A small cycle stop station hangs beside the control panel of a palletizing robot. This part holds it there and guides its 4 mm cable behind the panel.

Datum: the lower right corner of the panel's back face. The panel is 6 mm mild steel and is painted after welding.

- The station's entry is an M12 x 1.5 thread, 11 mm deep, that faces straight up. Its mouth is 33 mm to the right of the datum and 32 mm below it, on an axis 6 mm behind the panel's back.
- The station weighs 190 g and is pressed by hand all day.
- A column face lies 29 mm behind the panel's back. The cable goes on from there toward the left.
- The cable must not be exposed between panel and station.
- Yearly need: 300.

A bent tube can be bracket and cable guard in one. I take S235 tube, 12 mm outside with a 2 mm wall. The station's thread can be cut directly on it, and its 8 mm bore lets the 4 mm cable through easily. The M12 x 1.5 thread is 0.9 mm deep, so a 1 mm wall would be almost cut through; here about 1 mm is left.

The tube lies flat against the panel's back, which puts its axis at the required 6 mm. It runs 66 mm sideways and 92 mm down, measured to the corner of its centre line, with one bend of 30 mm radius, 2.5 times its diameter. The straight part before the bend is 36 mm long, and 33 mm of it lie behind the panel for the weld.

The lower end is threaded for 18 mm and goes 9 mm into the station, short of the entry's bottom. There the thread tightens against nothing, and by itself would let the station turn and work loose as it is pressed. So a thin M12 x 1.5 lock nut goes on the tube before the station, and is tightened down on the station's entry once the station faces the operator. The thread has 9 mm in the station, 6 mm for the nut and 3 mm to spare; 12 mm of thread would leave the nut only 3 mm.

The model, in CadQuery, with the thread drawn plain:

```python
"""Switch conduit. The yellow station hangs on its threaded end, and its cable runs inside.
The M12 x 1.5 thread, drawn plain, is 18 long: 9 in the station, 6 for the lock nut and 3 to spare.

The origin is the middle of the tube's open end: 33 mm to the left of the datum, 51 mm above it and 6 mm behind the panel's back.
x points right, y up and z at the operator. STOP_SWITCH_AT and CONDUIT_FROM count from the column's middle and the floor; the datum lies at (153, 849) there.
"""

import cadquery as cq

STOP_SWITCH, STOP_SWITCH_AT, STOP_HUB = (54, 122, 40), (186, 745), (22, 11)
CONDUIT, CONDUIT_R, CONDUIT_FROM, CONDUIT_THREAD = (12, 2), 30, (120, 900), 9  # diameter, wall; its bend; its start behind the panel; its thread inside the station
CONDUIT_REACH = STOP_SWITCH_AT[0] - CONDUIT_FROM[0]
CONDUIT_DROP = CONDUIT_FROM[1] - STOP_SWITCH_AT[1] - STOP_SWITCH[1] / 2 - STOP_HUB[1] + CONDUIT_THREAD

d, wall = CONDUIT
way = (
    cq.Workplane("XY")
    .lineTo(CONDUIT_REACH - CONDUIT_R, 0)
    .tangentArcPoint((CONDUIT_R, -CONDUIT_R), relative=True)
    .lineTo(CONDUIT_REACH, -CONDUIT_DROP)
)
conduit = cq.Workplane("YZ").circle(d / 2).circle(d / 2 - wall).sweep(way)

result = conduit
```
